A relay's fixed contact needs a blade that holds it and leads 16 A to two board pins. Zero is the pins' mid-plane, x positive toward the moving contact; heights are from the board.

The contact rivet sits at height 21.6. Its head is 1.05 thick and its face belongs at x 2.85. Its shank is 1.5 and swells to fill a 1.6 hole as it is set, and its upset tail stands 0.65 behind the blade. The cover's end wall is at x -0.6 there, the roof at 24.45. The moving contact presses with 0.35 N, and the blade should yield by a few tenths so that the faces wipe.

Pins go into 1.3 holes at y ±3.75 in a 1.6 board and show 1.5 to 3 below. The base's slot is 0.9 wide, 8.9 across at its mouth (height 6) and 8.6 at its floor (1.7). A rib in it presses the blade against the slot's wall at x -0.15. The blade is machine pressed into it without loading the contact. We build 5,000,000 relays a year.

One stamping in hard copper C15100, 0.3 mm thick, serves as pins, foot and leaf, so the current meets no joint between rivet and pins.

The leaf is 6 mm wide and bends over 15 mm. At 0.35 N it yields 0.35 × 15³ / (3 × 120,000 × 0.0135) ≈ 0.24 mm, at a stress of only 58 MPa.

A 60° crank shifts it 1.65 mm toward the moving contact. That puts the rivet's face where it belongs. A straight leaf would push the rivet's tail 0.2 mm into the end wall. The crank is also where the contact gap can be set by bending.

Beside the leaf, flat tabs rise to 8.0 for the press, separated from it by slits 0.5 mm wide. Barbs at 2.7 bite the slot's ends. The 1 × 0.3 mm pins reach 4 mm down and show 2.4 mm below the board.

The model, in CadQuery:

```python
"""Fixed blade. Origin on the board, between the pins."""

from math import radians, tan
import cadquery as cq

BITE = 0.15  # of a barb into plastic, a side
FIT = 0.05
PIN_L, PIN_Y, POINT_L = 4, 3.75, 0.8
PIN_T = 0.3
LOAD_PIN_W = 1
FLOOR_Z = 1.7
FIXED_W, TAB_Z, RELIEF_W, RELIEF_Z = 6, 8, 0.5, 6.6
FIXED_R = 0.6
FIXED_LEAN = 60
BLADE_Z = 24.1
BLADE_CHAMFER, CONTACT_Z = 0.4, 21.6
RIVET_D, BLADE_BARB_Z = 1.6, 2.7
BLADE_CORNER = 0.15


def climb(start, *legs):
    """Middle line (x, z) of an upright strip; each leg is its lean toward +x and the height where it ends."""
    path = [start]
    for lean, top in legs:
        x, z = path[-1]
        path.append((x + (top - z) * tan(radians(lean)), top))
    return path


def pair(x, y):
    return (x, -y), (x, y)


def pin_point(y, width):
    """One edge of a board pin's point, from its tip upward."""
    return [(y + width / 4, -PIN_L), (y + width / 2, POINT_L - PIN_L)]


def barb(y, z, bite=BITE):
    """A tooth on an edge that is pressed downward: a ramp, its crest at z, and a steep back."""
    return [(y, z - 4 * bite), (y + bite, z), (y, z + 2 * bite)]


def leaf_edge(width, root):
    return [(width / 2, root), (width / 2, BLADE_Z - BLADE_CHAMFER), (width / 2 - BLADE_CHAMFER, BLADE_Z)]


FIXED_PATH = climb((0, -PIN_L), (0, 7.5), (FIXED_LEAN, 8.45), (0, BLADE_Z))
HAFT_Y = PIN_Y + LOAD_PIN_W / 2
BLADE_FOOT = [(PIN_Y - LOAD_PIN_W / 2, FLOOR_Z), *pin_point(PIN_Y, -LOAD_PIN_W)[::-1], *pin_point(PIN_Y, LOAD_PIN_W),
              *barb(HAFT_Y, BLADE_BARB_Z, BITE + FIT)]
FIXED_HALF = [*BLADE_FOOT, (HAFT_Y, TAB_Z), (FIXED_W / 2 + RELIEF_W, TAB_Z), (FIXED_W / 2 + RELIEF_W, RELIEF_Z),
              *leaf_edge(FIXED_W, RELIEF_Z)]


def bent_strip(path, thickness, width, lean, radius):
    """Upright strip with two opposite bends along a middle line; the radius is that inside the bends."""
    (x0, foot), (_, low), (x1, high), (_, top) = path
    t = thickness / 2
    miter = t * tan(radians(lean / 2))
    inner = [(x0 + t, low - miter), (x1 - t, high + miter)]
    outer = [(x0 - t, low + miter), (x1 + t, high - miter)]
    strip = (
        cq.Workplane("XZ")
        .polyline([(x0 - t, foot), (x0 + t, foot), inner[0], outer[1],
                   (x1 + t, top), (x1 - t, top), inner[1], outer[0]])
        .close()
        .extrude(width / 2, both=True)
    )
    for corners, r in ((inner, radius), (outer, radius + thickness)):
        for x, z in corners:
            strip = strip.edges(cq.selectors.NearestToPointSelector((x, 0, z))).fillet(r)
    return strip


def end_view(half, corner):
    """Outline of an upright strip, with rounded corners."""
    outline = [*half, *[(-y, z) for y, z in reversed(half)], half[0]]
    return cq.Sketch().polygon(outline).vertices().fillet(corner)


# pins and pressing tabs stay flat
tabs = (
    cq.Workplane("XY", origin=(0, 0, -PIN_L))
    .pushPoints(pair(0, FIXED_W / 2 + 1))
    .box(PIN_T, 2, PIN_L + TAB_Z, centered=(True, True, False))
)
outline = cq.Workplane("YZ").placeSketch(end_view(FIXED_HALF, BLADE_CORNER)).extrude(3, both=True)
rivet_hole = cq.Workplane("YZ", origin=(0, 0, CONTACT_Z)).circle(RIVET_D / 2).extrude(3)

blade = (
    bent_strip(FIXED_PATH, PIN_T, FIXED_W, FIXED_LEAN, FIXED_R)
    .union(tabs)
    .intersect(outline)
    .cut(rivet_hole)
)

result = blade
```
